Needed: 3,000 a year of the end piece that closes a hydraulic ram and its surrounding reservoir, guides the rod and stops it at full stroke.

Datum: the reservoir's end face, 47 mm bore and 50 mm outside. Inward from it:
- The pressure tube ends at 12.5. It has a 29.95 mm nose with an O-ring 2 to 4.1 mm from its end, then an M33 × 1.5 thread from 23 to 38.
- The collar on the rod's foot, 24.1 mm across its flat face, must stop at 12.

The rod is 22 mm. Its seal is 22 × 28 × 4.5 mm, its wiper 22 × 28 × 4 mm with a 2 mm lip beyond, its bush 25 mm outside and 8 mm long. Outward from the datum there is 14 mm of room, lip included.

Loads: 21 MPa; 7.2 kN from the rod on its stop; 13.4 kN pull on the tube's thread; 4 kN sideways at the bush. The piece must hold the reservoir in place, seal it, and stand washing.

Everything here is round and shares the rod's axis, so I turn it from 6061-T6 and paint the outer cap.

From outside come wiper, bush, seal and stop wall. The seal lies inboard of the bush, so the bush carries side load without pressure. The wall behind the seal is 4 mm thick: 7.2 kN shears it at 7.2 kN/(π × 28 × 4) = 20 MPa, and the collar bears on it with about 110 MPa.

The 50 mm cap, 11 mm thick, presses on the reservoir's end as the thread pulls up. A 46.9 mm spigot fits the neck and carries a 2 mm O-ring. The skirt is 40 mm outside, which leaves 5 mm of wall round the tube's seal, about 75 MPa at 21 MPa. Two 4 mm holes in the rim take a pin spanner.

The part in CadQuery (millimetres):

```python
"""Gland. Z runs inward from the cap's outer face; the brief's datum, the reservoir's end face, lies at z = 11."""

import cadquery as cq

STROKE = 160
JOINT_X = -57
CAP_X = -259
EDGE, LEAD = 0.3, 0.5
DECK_H = 3
DECK_X = JOINT_X + DECK_H
SPIGOT_L, SPIGOT_PLAY, SPIGOT_LEAD = 9, 0.1, 1
SPIGOT_GROOVE_AT = 2.5
SPIGOT_GROOVE_W = 2.8
SPIGOT_GROOVE_DEPTH = 1.5
FOOT_DEPTH = 8
NECK_D = 50
TANK_WALL = 1.5
CAP_L = 11
NECK_SEAT_D = NECK_D - 2 * TANK_WALL
TUBE_D = 33
TUBE_PITCH = 1.5
NOSE_D = 30
NOSE_LEAD_L = 1.3
GUIDE_L = 14
FOOT_X = DECK_X - FOOT_DEPTH - STROKE
CAP_EDGE = 1
SPANNER_D = 4
SPANNER_DEPTH = 5
SPANNER_AT = 6.5
GLAND_L, GLAND_SKIRT_D, GLAND_LAND_D = 46, 40, 22.3
ROD_SEAL_D = 28
WIPER_L = 4
ROD_BUSH_D, ROD_BUSH_L = 25, 8
ROD_SEAL_AT = 14
ROD_SEAL_W = 5
GLAND_STOP = FOOT_X - GUIDE_L - CAP_X
GLAND_RELIEF_D, GLAND_RELIEF_AT, GLAND_THREAD_AT = 33.5, 30.5, 33.5


def starts(d, z, edge=EDGE, run=None):
    """A diameter that begins at z with a chamfer."""
    return [(d - 2 * edge, z), (d, z + (run or abs(edge)))]


def ends(d, z, edge=EDGE, run=None):
    """A diameter that ends at z with a chamfer; a negative edge opens a bore."""
    return [(d, z - (run or abs(edge))), (d - 2 * edge, z)]


GLAND_OUTLINE = [
    *starts(NECK_D, 0, CAP_EDGE), *ends(NECK_D, CAP_L, 0.2), (NECK_SEAT_D - SPIGOT_PLAY, CAP_L),
    *ends(NECK_SEAT_D - SPIGOT_PLAY, CAP_L + SPIGOT_L, SPIGOT_LEAD), (GLAND_SKIRT_D, CAP_L + SPIGOT_L),
    *ends(GLAND_SKIRT_D, GLAND_L, LEAD)]
GLAND_BORE = [
    *starts(ROD_SEAL_D, 0, -LEAD), (ROD_SEAL_D, WIPER_L), *starts(ROD_BUSH_D, WIPER_L, -EDGE), (ROD_BUSH_D, WIPER_L + ROD_BUSH_L),
    (GLAND_LAND_D, WIPER_L + ROD_BUSH_L), (GLAND_LAND_D, GLAND_STOP), (NOSE_D, GLAND_STOP),
    (NOSE_D, GLAND_RELIEF_AT - NOSE_LEAD_L), (TUBE_D - TUBE_PITCH, GLAND_RELIEF_AT), *ends(TUBE_D - TUBE_PITCH, GLAND_L, -1.2)]


def disc(d, length, z):
    """A plain round piece that begins at z."""
    return cq.Workplane("XY", origin=(0, 0, z)).circle(d / 2).extrude(length)


spigot_groove = (
    cq.Workplane("XY", origin=(0, 0, CAP_L + SPIGOT_GROOVE_AT))
    .circle(NECK_D / 2)
    .circle(NECK_SEAT_D / 2 - SPIGOT_GROOVE_DEPTH)
    .extrude(SPIGOT_GROOVE_W)
)

gland = (
    cq.Workplane("XZ")
    .polyline([(d / 2, z) for d, z in GLAND_OUTLINE + GLAND_BORE[::-1]])
    .close()
    .revolve(360, (0, 0, 0), (0, 1, 0))
    .cut(spigot_groove)
    .cut(disc(ROD_SEAL_D, ROD_SEAL_W, ROD_SEAL_AT))
    .cut(disc(GLAND_RELIEF_D, GLAND_THREAD_AT - GLAND_RELIEF_AT, GLAND_RELIEF_AT))
    .cut(disc(TUBE_D, GLAND_L - GLAND_THREAD_AT, GLAND_THREAD_AT))
)

for a in (-1, 1):
    plane = cq.Plane(origin=(0, a * NECK_D / 2, SPANNER_AT), xDir=(1, 0, 0), normal=(0, a, 0))
    gland = gland.cut(cq.Workplane(plane).circle(SPANNER_D / 2).extrude(-SPANNER_DEPTH))

result = gland
```
